The switching mechanism of a breaker needs one support that holds its pivots in line. Positions are (toward the line end, up from the base's back), in mm.
- Base: floor at height 10 from 14 onward, with screw holes at 17, 4.6 either side of the middle. Side ledges beyond ±11.8: height 16, from -22.5 to -15.5.
- A 10 mm crossbar, moulded in one with its wider arm holders, turns at (-10, 16). Its 3 mm cross pin, 32 long, swings from (10, 16) to (7.7, 25.4).
- The contact arms go in after the frame. The middle arm's 3 mm pin, 8 long, is pushed in from the side at (-14.7, 24.8), with the crossbar open.
- The yoke, 26.2 wide, turns on 3 mm rivets at (0, 32.5).
- 4 mm pins at (9, 40.5) for the cradle and (22, 43) for its stop.
- The latch's ears, 29.6 across, rest at -33, between heights 51 and 55.
- A shutter slides at height 75, where the room is 30.4 wide.
- With welded contacts the yoke's pivots take at most 810 N together.
- 3,000 a year.

Cradle and latch overlap by a small amount, so the cradle's pivot and the latch's rest belong in one piece. This is a channel of 1.5 mm DC01, laser cut and bent, with inner faces 26.6 mm apart: 0.2 mm clear of the yoke on each side. The pin holes are reamed through both sides after bending, which puts them in line. At 3,000 a year no blanking die is needed.

The foot is only 8.5 mm long. Two heels stand on the ledges behind, so a backward push presses them down and does not lever on the foot's screws. A half-round of 10.6 mm lets the frame drop over the crossbar, whose arm holders would not pass through a closed hole, and a notch clears the cross pin's swing. The middle arm's pin goes in through a 3.6 mm hole in the side.

Each yoke pivot's 405 N gives 405 / (3 × 1.5) = 90 MPa of bearing pressure, which DC01 stands. The top edges are straight, as the shutter's track.

The model, in FreeCAD:

```python
"""Mechanism frame."""

from math import cos, radians, sin

import FreeCAD as App
import Part
from FreeCAD import Vector

T = 1.5


def polar(radius, angle, about=(0, 0)):
    a = radians(angle)
    return about[0] + radius * cos(a), about[1] + radius * sin(a)


SEAM = 62
PAD = 10
CEILING = 75
CROSSBAR, YOKE, CRADLE, TRIP_BAR = (-10, 16), (0, 32.5), (9, 40.5), (-33, SEAM)  # pivots
STOP_PIN = (22, 43)
FRAME_X = 13.3
ARM_PIN = (0, 10)
OPEN = 28
FRAME_SCREWS = [(-4.6, 17), (4.6, 17)]
FRAME_HEEL = -21


def block(half_width, bottom, top, r):
    """A long block along y, its two lower edges rounded."""
    box = Part.makeBox(2 * half_width, 70, top - bottom, Vector(-half_width, -40, bottom))
    lower = [e for e in box.Edges
             if e.CenterOfMass.z < bottom + 0.01 and abs(e.CenterOfMass.x) > half_width - 0.01]
    return box.makeFillet(r, lower)


def cross_hole(point, d):
    """A cutter along x through both walls, at a (y, z) point."""
    return Part.makeCylinder(d / 2, 40, Vector(-20, *point), Vector(1, 0, 0))


edge = TRIP_BAR[0]
channel = block(FRAME_X + T, PAD, CEILING, 2 * T).cut(block(FRAME_X, PAD + T, CEILING + 5, T))

points = [(13, 5), (21.5, 5), (21.5, 32), (26, 39), (26, 47), (22, CEILING), (edge + 4, CEILING),
          (edge + 4, 58), (edge, 56), (edge, 49), (FRAME_HEEL, CROSSBAR[1]), (3, CROSSBAR[1]),
          (5, 28), (10.5, 28), (13, 21)]
side = Part.Face(Part.makePolygon([Vector(-20, y, z) for y, z in points + points[:1]]))
frame = channel.common(side.extrude(Vector(40, 0, 0)))

holes = [cross_hole(CROSSBAR, 10.6)]
holes += [cross_hole(point, 4) for point in (CRADLE, STOP_PIN)]
holes.append(cross_hole(polar(ARM_PIN[1], 90 + OPEN, CROSSBAR), 3.6))
holes.append(cross_hole(YOKE, 3.1))
holes += [Part.makeCylinder(3.2 / 2, 10, Vector(x, y, PAD - 5)) for x, y in FRAME_SCREWS]

result = frame.cut(holes)
Part.show(result)
```
